- This pin blocks a lock's plug until the right key is in. Each lock has five, so 100,000 a year.
- Datum: the plug's axis. Plug radius 6.47 mm, body bore radius 6.5 mm; 3 mm bores in both line up within 0.06 mm.
- Right key: the inner end sits at the plug's surface, on a domed key pin.
- Key out: it reaches between 1.2 and 4.2 mm into the plug, and must stay partly in the body.
- Key going in: it is pushed up to 3.6 mm outward from the surface.
- Behind it: a spring 2.8 mm across, 4.5 mm long when solid, standing on a seat 21.5 mm from the axis.
- A key cut 0.6 mm too deep must not turn the plug; one worn by 0.1 mm should.
- Worst load: 1.5 N·m on the plug, taken by one driver.
- Damp and cold, with lubricant.

Two limits set the length. Reaching 4.2 mm into the plug, the driver must still stand in the body. Pushed 3.6 mm out, it must leave the spring more than 4.5 mm, so it can't exceed 21.5 - 6.5 - 3.6 - 4.5 = 6.9 mm. At 5.5 mm it keeps 1.3 mm in the body and about 1.4 mm of spare spring travel.

The diameter is 2.9 mm, for 0.1 mm of play. The worst load is 1.5 / 0.0065 = 230 N, which over 6.6 mm² is 35 MPa in shear. Brass carries that easily, and is turned from rod and tumbled.

The ends are flat, with a 0.2 mm chamfer that rides out 0.1 mm of wear. At 0.6 mm too deep, the plug's curve and the chamfer take up about 0.4 mm, and 0.2 mm of straight side still blocks. A dome would give that away. Both ends are alike, so it can go in either way round.

The part in OpenSCAD (millimetres):

```openscad
// Driver. Z = 0 is its inner end, 6.47 mm from the plug's axis with the right key in; +Z points outward.

$fn = 96;

chamber_d = 3;
pin_d = chamber_d - 0.1;
driver_l = 5.5;
driver_edge = 0.2;  // the chamfer rides out a worn key, but not a cut one step too deep

module driver() {
    r = pin_d / 2;
    rotate_extrude()
        polygon([
            [0, 0],
            [r - driver_edge, 0],
            [r, driver_edge],
            [r, driver_l - driver_edge],
            [r - driver_edge, driver_l],
            [0, driver_l]
        ]);
}

driver();
```
